We need a rib for the foot of a robot's column, one at the middle of each face, 200 a year. Use the corner where column and foot plate meet as datum.

The column is a 120 mm square steel tube with an 8 mm wall, and rises 198.5 mm to the underside of the arm's mounting plate. The foot plate is 15 mm thick; at its long edges it ends 90 mm from the column's face. Its bolts sit as far as 110 mm out from the column, so the plate between them wants support. There's a continuous weld round the column's foot that your rib has to pass.

The arm tips the column with up to 1,150 N m, back and forth all day. Column, plate and ribs are welded in one go.

The column doesn't need help for strength: 1,150 N m on its 116,000 mm³ is only 10 MPa. What gives is the foot plate, which would bend from the column's face outward. The rib carries that support 80 mm farther out, at least 10 mm short of the plate's edge, so there is still room for a weld round its toe.

It is a triangle of 8 mm S235, as thick as the column's wall, and 168.5 mm high. That leaves 30 mm under the arm's plate for the welding torch.

The inner corner is cut off by 12 x 12 mm, so the rib clears the weld round the column. Both tips are blunt, 12 mm wide, because a sharp point would burn away under the arc. Laser cutting gives the whole outline in one pass with no bends.

The part in build123d (millimetres):

```python
"""Gusset, drawn lying flat: the origin is the corner where column and foot plate meet, x runs out along the plate and y up the column."""

import math
from collections import namedtuple
from build123d import *

MOUNT_Z = 1055  # the arm's mounting face above the floor
PITCH = {2: 0.4, 2.5: 0.45, 3: 0.5, 4: 0.7, 5: 0.8, 6: 1, 8: 1.25, 10: 1.5, 12: 1.75, 16: 2, 20: 2.5}
CLEAR = {2: 2.4, 2.5: 2.9, 3: 3.4, 4: 4.5, 5: 5.5, 6: 6.6, 8: 9, 10: 11, 12: 13.5, 16: 17.5}
SUNK_HEAD = 2.24  # ISO 10642, in diameters
DOWN = (Align.CENTER, Align.CENTER, Align.MAX)


def countersink(d, depth):
    """Its cone runs on above the face, for work that is curved."""
    rim, clear = SUNK_HEAD * d, CLEAR[d]
    return turned([(0, -depth), (clear, -depth), (clear, (clear - rim) / 2), (rim + 3, 1.5), (0, 1.5)])


def cut_holes(*sets):
    """Cuts sets of holes into the part that is being built."""
    for kind, d, depth, places in sets:
        sink = countersink(d, depth + 0.1) if kind == "countersink" else None
        with Locations(*places):
            add(sink, mode=Mode.SUBTRACT) if sink else Cylinder(d / 2, depth, align=DOWN, mode=Mode.SUBTRACT)
            if kind == "tap":
                Cylinder((d - PITCH[d]) / 2, depth + 2.5 * PITCH[d], align=DOWN, mode=Mode.SUBTRACT)


def chamfered(profile):
    """A turned piece's profile, (diameter, z) or (diameter, z, chamfer), as plain (radius, z) corners."""
    corners, out = [Vector(p[0] / 2, p[1]) for p in profile], []
    for k, (p, here) in enumerate(zip(profile, corners)):
        neighbours = corners[k - 1], corners[(k + 1) % len(corners)]
        out += [here + (n - here).normalized() * p[2] for n in neighbours] if len(p) > 2 else [here]
    return [(round(p.X, 4), round(p.Y, 4)) for p in out]


def half_section(profile):
    """The sketch to revolve about z."""
    with BuildSketch(Plane.XZ) as sketch:
        with BuildLine():
            Polyline(*chamfered(profile), close=True)
        make_face()
    return sketch.sketch


def turned(profile, *holes):
    """A round piece with its holes."""
    with BuildPart() as piece:
        revolve(half_section(profile), Axis.Z)
        cut_holes(*holes)
    return piece.part


Sheet = namedtuple("Sheet", "flat t bends holes base", defaults=((), (), (0, 0)))


def k_factor(radius, t):
    return 0.38 if radius <= t else 0.43 if radius <= 3 * t else 0.5


def allowance(angle, radius, t):
    return math.radians(abs(angle)) * (radius + k_factor(radius, t) * t)


def bend_frames(bend, t):
    """The bend's zone in the flat (x along its line), its axis, and the move of what lies beyond it."""
    a, b, width = Vector(bend.start), Vector(bend.end), allowance(bend.angle, bend.radius, t)
    zone = Plane((a + b) / 2, x_dir=b - a, z_dir=(0, 0, 1)).location
    axis = zone * Pos(0, -width / 2, t + bend.radius if bend.angle > 0 else -bend.radius)
    return zone, axis, axis * Rot(bend.angle, 0, 0) * axis.inverse() * zone * Pos(0, -width, 0) * zone.inverse()


DECK_Z = 820
DECK_T = 3
RAIL_TOP = DECK_Z - DECK_T
COLUMN_PLATE = (300, 400, 15)
ARM_PLATE_T = 24.5
COLUMN_L = MOUNT_Z - ARM_PLATE_T - RAIL_TOP - COLUMN_PLATE[2]
GUSSET = (80, COLUMN_L - 30, 8)


def gusset_sheet():
    foot, high, t = GUSSET
    with BuildSketch() as flat:
        Polygon((12, 0), (foot, 0), (foot, 12), (12, high), (0, high), (0, 12), align=None)
    return Sheet(flat.face(), t, base=(20, 20))


sheet = gusset_sheet()

flat, t = sheet.flat, sheet.t
zones = [bend_frames(b, t)[0] * Face.make_rect((Vector(b.end) - Vector(b.start)).length, allowance(b.angle, b.radius, t)) for b in sheet.bends]
panels = (flat - zones).faces() if zones else flat.faces()
panel_at = lambda point: min(range(len(panels)), key=lambda k: panels[k].distance_to(point))
moves, solids, waiting = {panel_at(Vector(sheet.base)): Location()}, [], list(zip(sheet.bends, zones))
while waiting:
    bend, strip = waiting.pop(0)
    zone, axis, move = bend_frames(bend, t)
    width = allowance(bend.angle, bend.radius, t)
    spans = [(zone.inverse() * f).bounding_box() for f in (flat & strip).faces()]
    parent, child = (panel_at((zone * Pos(spans[0].center().X, side * (width / 2 + 0.2))).position) for side in (-1, 1))
    if parent not in moves:
        waiting.append((bend, strip))
        continue
    moves[child] = moves[parent] * move
    for span in spans:
        edge = zone * Pos(span.center().X, -width / 2, t / 2) * Face.make_rect(span.size.X, t, Plane.XZ)
        solids.append(moves[parent] * Solid.revolve(edge, abs(bend.angle), Axis(axis.position, Plane(axis).x_dir * math.copysign(1, bend.angle))))
solids += [move * Solid.extrude(panels[k], (0, 0, t)) for k, move in moves.items()]
with BuildPart() as piece:
    add(solids)
    cut_holes(*sheet.holes)

result = piece.part
```
